- Carries one end of a lift-off cabinet shelf and keeps the shelf from sliding forward.
- Datum: face of the upright wall, at the middle one of three pilot holes. The holes are 2.8 mm across and at least 12.5 mm deep, in a level row at 110 mm pitch; the wall is 16 mm thick.
- The shelf has a pocket in its underside, centred on that hole. It reaches 20 mm out from the wall, is 294 mm long and 5 mm deep, and has 7.5 mm corner radii. Its roof rests on this part, 12.5 mm above the holes.
- Below the shelf there is free room.
- Load: 170 N down, when everything stands at one end.
- The wall is solid wood with upright grain, and swells along the row of holes by up to 0.8%.
- 1,200 a year.

This is a plain acacia strip, 290 x 25 x 14 mm, sawn to size. At 290 mm it has 2 mm of play at each end of the pocket, so the shelf drops on easily yet cannot slide off. At 14 mm thick it stays 6 mm short of the pocket's inner wall, and its square corners clear the 7.5 mm radii without being rounded.

The strip's grain runs across the wall's grain, so it must not pin the wall. The middle screw has a round hole and fixes the place. The end screws sit in countersunk slots 5 mm wide with 8 mm of travel, where the wall moves about 0.9 mm.

Three 4 x 25 screws share 170 N, or 57 N each. They go 11 mm into the wall and do not come through.

The model, in CadQuery:

```python
"""Cleat."""

import cadquery as cq

CLEAT_L, CLEAT_H, CLEAT_T, CLEAT_PITCH = 290, 25, 14, 110
CLEARANCE = {3: 3.4, 4: 4.5}
SLOT_W = 5
SLOT_TRAVEL = 8
SCREW_D = 4

# countersunk slots along y
cleat = (
    cq.Workplane("XY")
    .box(CLEAT_H, CLEAT_L, CLEAT_T, centered=(True, True, False))
    .faces(">Z")
    .workplane(origin=(0, 0, CLEAT_T))
    .rarray(1, 2 * CLEAT_PITCH, 1, 2)
    .slot2D(SLOT_TRAVEL + SLOT_W, SLOT_W, 90)
    .cutThruAll()
)
slot_rims = cq.selectors.BoxSelector(
    (-SLOT_W, -CLEAT_L / 2, CLEAT_T - 1),
    (SLOT_W, CLEAT_L / 2, CLEAT_T + 1),
    boundingbox=True,
)
cleat = cleat.edges(slot_rims).chamfer((2 * SCREW_D - SLOT_W) / 2)

# screw hole
cleat = (
    cleat.faces(">Z")
    .workplane(origin=(0, 0, CLEAT_T))
    .cskHole(CLEARANCE[SCREW_D], 2 * SCREW_D, 90)
)

result = cleat
```
